A polypropylene sample tube needs a screw cap that seals it from -80 °C to 80 °C, at up to 0.7 bar and upside down, without a separate gasket. Taking the tube's flat rim as datum, its bore narrows from 28.2 mm there to 27.2 mm at 4 mm down and then by half a degree a side; the lip outside is 29.25 mm at the rim, and a right-hand, two-start round thread, 31.2 mm across, 0.85 mm deep and of 2.5 mm pitch, runs from 2 to 8.5 mm down, above a 29.3 mm barrel. Either moulding may be 0.1 mm off on diameter. Decappers grip 34 to 35.5 mm across and 13 mm of height, the top may stand 3 mm above the rim, and a gloved hand closes it with at most 0.7 N·m. We need 10 million a year.

The cold sets the seal. HDPE stays tough at -80 °C but shrinks about 0.14 mm more than the tube across the bore. With 0.1 mm of error on each moulding, that uses up 0.34 mm. I hang a plug ring from the ceiling, 27.6 mm across at 4 mm down, so 0.4 mm of squeeze leaves 0.06 mm at worst. The ring is 5 mm deep, 0.95 mm thick at its root, and has a 30° lead-in.

Round the lip, a 29.25 mm land tightens as the cap shrinks. The ceiling stops on the rim. The top is 2 mm thick, because doming under pressure would tip the plug off the bore.

The cap is injection moulded on a threaded core that unscrews, so the land stays within the thread's 29.5 mm crests. Forty ribs, 0.4 mm high, hold the cap against the core's turning and later give the glove its grip. They end on a plain 34.6 mm band. A 31.6 mm mouth centres the cap before the thread takes.

The part in build123d (millimetres):

```python
"""Cap. Along z, with the origin on the ceiling, where the tube's rim seats."""

from math import radians, tan
from build123d import *

TUBE_LENGTH = 114
BORE_D = 27.2  # where the plug seals; the bore has half a degree of draft all the way down
FLARE, FLARE_DEPTH = 0.5, 4  # the mouth leads the plug in and leaves it free to bend
RIM_D = 29.25  # outside, at the top of the drafted lip
THREAD_D, MINOR_D = 31.2, 29.5
PITCH, STARTS = 2.5, 2
TURNS = 1.3  # from free to shut
LIP = 2  # plain neck between thread and rim
RUN_OUT = 0.6  # ramp at each end of the thread
LEAD = PITCH * STARTS
THREAD_TOP = TUBE_LENGTH - LIP
THREAD_FOOT = THREAD_TOP - TURNS * LEAD
CAP_D = 34.6
CAP_HEIGHT = 13
CAP_EDGE_R = 2
BAND = 1  # plain edge of the skirt, on which the ribs end
SKIRT_D = 33.7  # between the ribs, at the band
RIBS, RIB_R, RIB_HEIGHT = 40, 0.8, 0.4
DRAFT = 0.6
CAP_TOP = 2  # stiff enough to keep the plug on the bore when warm and under pressure
CAP_MOUTH_D = 31.6  # plain, centres the cap before the thread takes
CAP_CHAMFER = 0.5
ROOT_R = 0.2  # both sides of the plug
SKIRT_DEPTH = CAP_HEIGHT - CAP_TOP
SQUEEZE = 0.4  # on the diameter: 0.06 is left after 0.1 on each moulding and 0.14 of shrink at -80 C, all together
PLUG_TAPER = 1  # degrees a side
PLUG_DEPTH, PLUG_WALL = 5, 0.95  # the wall at its root
NOSE, NOSE_ANGLE = 0.5, 30  # lead-in
LAND, LAND_ENTRY = 1, 0.5  # its depth under the ceiling, and how much of that leads the rim in

edge, thread_foot = -SKIRT_DEPTH, THREAD_FOOT - TUBE_LENGTH
lean, wedge = tan(radians(DRAFT)), tan(radians(PLUG_TAPER))
root_r = (BORE_D + SQUEEZE) / 2 + FLARE_DEPTH * wedge
nose_r = root_r - (PLUG_DEPTH - NOSE) * wedge
mouth = [(0, edge), (CAP_MOUTH_D / 2 + CAP_CHAMFER, edge), (CAP_MOUTH_D / 2, edge + CAP_CHAMFER),
         (CAP_MOUTH_D / 2 - (thread_foot - edge) * lean, thread_foot - RUN_OUT)]
thread = [(THREAD_D / 2, thread_foot), (THREAD_D / 2, -LAND)]
land = [(MINOR_D / 2, -LAND), (RIM_D / 2, LAND_ENTRY - LAND), (RIM_D / 2, 0)]
plug = [(root_r, 0), (nose_r, NOSE - PLUG_DEPTH), (nose_r - NOSE * tan(radians(NOSE_ANGLE)), -PLUG_DEPTH),
        (root_r - PLUG_WALL + PLUG_DEPTH * lean, -PLUG_DEPTH), (root_r - PLUG_WALL, 0), (0, 0)]
with BuildPart() as cap:
    # Band, skirt and grip ribs
    with BuildSketch(Plane.XY.offset(edge)):
        Circle(CAP_D / 2)
    extrude(amount=BAND)
    with BuildSketch(Plane.XY.offset(edge + BAND)):
        Circle(SKIRT_D / 2)
    extrude(amount=CAP_HEIGHT - BAND, taper=DRAFT)
    with BuildSketch(Plane.XY.offset(edge + BAND)):
        with PolarLocations(SKIRT_D / 2 + RIB_HEIGHT - RIB_R, RIBS):
            Circle(RIB_R)
    extrude(amount=CAP_HEIGHT - BAND, taper=DRAFT)

    # Rounded top edge, into which the ribs run out
    with BuildSketch(Plane.XZ) as outline:
        with Locations((0, edge)):
            Rectangle(CAP_D / 2, CAP_HEIGHT, align=Align.MIN)
        fillet(outline.vertices().group_by(Axis.Y)[-1].sort_by(Axis.X)[-1], CAP_EDGE_R)
    revolve(axis=Axis.Z, mode=Mode.INTERSECT)

    # Mouth, thread, land and the room round the plug
    with BuildSketch(Plane.XZ) as room:
        Polygon(*mouth, *thread, *land, *plug, align=None)
        fillet([v for v in room.vertices().group_by(Axis.Y)[-1] if 0 < v.X < BORE_D / 2 + FLARE], ROOT_R)
    revolve(axis=Axis.Z, mode=Mode.SUBTRACT)

result = cap.part
```
